- Closes the battery opening in an artificial forearm and carries the pack, 98 g, out with it.
- Datum: the elbow axis, x along the forearm, z = 0 on its middle line; the opening faces -z.
- Opening: x = 88 to 176, y = ±21.
- Outer skin to continue (x: half width, half height, superellipse power): 58: 38, 41, 2.9; 110: 35.5, 38, 2.4; 168: 31, 31, 2.1; 206: 28, 28, 2.
- Pack: 69 x 37 x 19 with rounded long sides, middle at x = 132, z = -14. Its flat face, 18 wide, takes foam tape.
- Screw posts in the forearm: x = 92.5, top at z = -28; x = 171.5, top at z = -23. Thread-forming screws 2.2 x 6.5, 4.2 heads.
- Knocks, sweat, opening for service.
- 20 a year, each forearm shaped to its wearer.

The skin changes with every wearer, so a mould would never pay. The hatch is sintered in PA12, cut from the same surface as the forearm so that the two run flush.

The wall is 2.5, with a 0.3 seam all round, so the panel is 87.4 x 41.4. Inside, two lands of 16 x 18 rise from the curved wall to z = -24.5. The tape gets flat ground there, and the pack lifts out with the lid. The lands stop 1 short of the pack's flat face at z = -23.5, to leave room for foam tape 1 thick: if they reached the face, the tape would put the pack's middle at z = -13, 1 too far in.

At each screw an 8 mm post reaches down to the forearm's own post. The head bears on 2 mm of material, which leaves 4.5 of the screw's 6.5 to bite below. The holes above are 4.8 wide, so the heads lie sunk beneath the skin and catch on nothing.

CAD program (build123d, mm):

```python
"""Battery hatch."""

import math
from bisect import bisect
from itertools import accumulate
from build123d import *

OVER = Rot(180, 0, 0)
WALL, SEAM = 2.5, 0.3
FOREARM = 225
FOREARM_ROWS = [(-26, -38, 34, -41, 41, 3.4), (10, -38, 34, -41, 41, 3.4), (58, -38, 38, -41, 41, 2.9), (110, -35, 36, -38, 38, 2.4), (168, -31, 31, -31, 31, 2.1),
                (206, -28, 28, -28, 28, 2), (FOREARM, -28, 28, -28, 28, 2)]
HATCH, HATCH_SCREWS, HATCH_SEAT = (88, 176, 21), (92.5, 171.5), (28, 23)
PACK, PACK_AT, TAPE_L, TAPE_T = (69, 37, 19), Pos(132, 0, -14), 16, 1  # two 18650 cells on two pads of tape, so long and so thick


def slice_at(x, y0, y1, z0, z1, n, mid):
    """The outline across X at x: y0 to y1 wide at height mid, z0 to z1 high. n: 2 an ellipse, 3 full, 6 nearly square, above and below."""
    y, half, edges = (y0 + y1) / 2, (y1 - y0) / 2, []
    for high, power in zip((z1 - mid, z0 - mid), n):
        turns = [k * math.pi / 400 for k in range(401)]
        rise = [abs(math.sin(t)) ** (2 / power) if 0 < k < 400 else 0 for k, t in enumerate(turns)]
        fine = [Vector(x, y + half * math.copysign(abs(math.cos(t)) ** (2 / power), math.cos(t)), mid + high * r) for t, r in zip(turns, rise)]
        run = [0, *accumulate((b - a).length for a, b in zip(fine, fine[1:]))]
        spots = [(bisect(run, s := run[-1] * k / 12) - 1, s) for k in range(1, 12)]
        points = [fine[0], *(fine[i] + (fine[i + 1] - fine[i]) * ((s - run[i]) / (run[i + 1] - run[i])) for i, s in spots), fine[-1]]
        ways = [Vector(0, 0, way * high).normalized() * (run[-1] / 12) for way in (1, -1)]
        edges.append(Edge.make_spline(points, ways, parameters=list(range(13)), scale=False))
    return Wire(edges)


def rounded(s, depth, how):
    """Rows that close the end s over depth: a "dome", a barrel about "y" or "z" (which narrows at its tip, for draft), or "flat" with an edge of that radius."""
    x, y0, y1, z0, z1, n, mid = s
    y, out = (y0 + y1) / 2, []
    for f in (0.12, 0.2, 0.3, 0.4, 0.5, 0.6, 0.7, 0.8, 0.87, 0.93, 0.97, 0.99, 1):
        fy, fz = {"dome": (f, f), "y": (1, f), "z": (f, 1 - (1 - f) ** 4 * 1.3), "flat": (1, 1)}[how]
        edge = abs(depth) * (1 - f) * (how == "flat")
        out.append((x + depth * (1 - math.sqrt(1 - f * f)), y + (y0 - y) * fy + edge, y + (y1 - y) * fy - edge, mid + (z0 - mid) * fz + edge, mid + (z1 - mid) * fz - edge, n, mid))
    return out


def even(rows):
    """Rows at even steps, on curves that pass through the given ones and never overshoot them: a loft through uneven sections bulges."""
    flat = [(*r[:5], *(r[5] if isinstance(r[5], tuple) else (r[5], r[5])), r[6]) for r in rows]
    steps = [math.hypot(b[0] - a[0], max(abs(v - u) for u, v in zip(a[1:5], b[1:5]))) for a, b in zip(flat, flat[1:])]
    rates = [[(v - u) / h for u, v in zip(a, b)] for a, b, h in zip(flat, flat[1:], steps)]
    slopes = [rates[0], *([2 * p * q / (p + q) if p * q > 0 else 0 for p, q in zip(a, b)] for a, b in zip(rates, rates[1:])), rates[-1]]
    out, count = [], 26
    for i in range(count):
        s, k = i * sum(steps) / (count - 1), 0
        while k < len(steps) - 1 and s > steps[k]:
            s, k = s - steps[k], k + 1
        t, h = s / steps[k], steps[k]
        r = [(1 + 2 * t) * (1 - t) ** 2 * a + t * (1 - t) ** 2 * h * p + t * t * (3 - 2 * t) * b + t * t * (t - 1) * h * q for a, b, p, q in zip(flat[k], flat[k + 1], slopes[k], slopes[k + 1])]
        out.append((*r[:5], (r[5], r[6]), r[7]))
    return out


def laid(rows, wall, start, end, past):
    rows = [(*r[:5], r[5] if len(r) > 5 else 2.5, r[6] if len(r) > 6 else (r[3] + r[4]) / 2) for r in rows]
    if wall:
        slope = lambda k, i: (rows[min(k + 1, len(rows) - 1)][i] - rows[max(k - 1, 0)][i]) / (rows[min(k + 1, len(rows) - 1)][0] - rows[max(k - 1, 0)][0])
        rows = [(r[0], *(r[i] + wall * math.hypot(1, slope(k, i)) * (1 if i % 2 else -1) for i in range(1, 5)), *r[5:]) for k, r in enumerate(rows)]
    for way, how in ((1, start), (-1, end)):
        first, rest = (rows[0], rows[1:]) if way > 0 else (rows[-1], rows[-2::-1])
        first = (first[0] + way * (wall if how else -past * bool(wall)), *first[1:])
        rows = ((rounded(first, way * max(how[0] - wall, 1), how[1]) if how else [first]) + rest)[::way]
    return even(rows)


def body(rows, wall=0.0, start=None, end=None, past=1.0, at=Plane.XY):
    """A smooth solid along X through rows (x, y0, y1, z0, z1, n, mid). start, end: (depth, kind) closes that end. With wall: the room inside."""
    return Solid.make_loft([at * slice_at(*r) for r in laid(rows, wall, start, end, past)])


CUT, KEEP = Mode.SUBTRACT, Mode.INTERSECT


def rod(d, z0, z1, mode=Mode.ADD):
    with Locations((0, 0, (z0 + z1) / 2)):
        Cylinder(d / 2, abs(z1 - z0), mode=mode)


def block(xs, ys, zs, mode=Mode.ADD):
    with Locations(tuple(sum(span) / 2 for span in (xs, ys, zs))):
        Box(*(abs(b - a) for a, b in (xs, ys, zs)), mode=mode)


def both(size):
    return -size / 2, size / 2


def pan_seat(d, depth, above=12):
    """In a printed wall: the way of a thread-forming screw whose head bears at the place."""
    rod(d + 0.4, -depth, 0, CUT)
    rod(2 * d + 0.4, 0, above, CUT)


def hatch_seats():
    return [Pos(x, 0, -r) * OVER for x, r in zip(HATCH_SCREWS, HATCH_SEAT)]


def cradle(at):
    """Left standing in a cover's room: two lands that the pack is taped to, on the +Z side of at."""
    length, width, height = PACK
    with Locations(at):
        for x in both(length * 0.6):
            block((x - TAPE_L / 2, x + TAPE_L / 2), both(width - height), (height / 2 + TAPE_T, 40), CUT)


x0, x1, half = HATCH
with BuildPart() as room:
    add(body(FOREARM_ROWS, WALL))
    cradle(PACK_AT * OVER)
    with Locations(*hatch_seats()):
        rod(8, 0, 20, CUT)
with BuildPart() as part:
    add(body(FOREARM_ROWS))
    block((x0 + SEAM, x1 - SEAM), both(2 * (half - SEAM)), (-50, -10), KEEP)
    add(room.part, mode=CUT)
    with Locations(*(at * Pos(0, 0, 2) for at in hatch_seats())):
        pan_seat(2.2, 3)

result = part.part
```
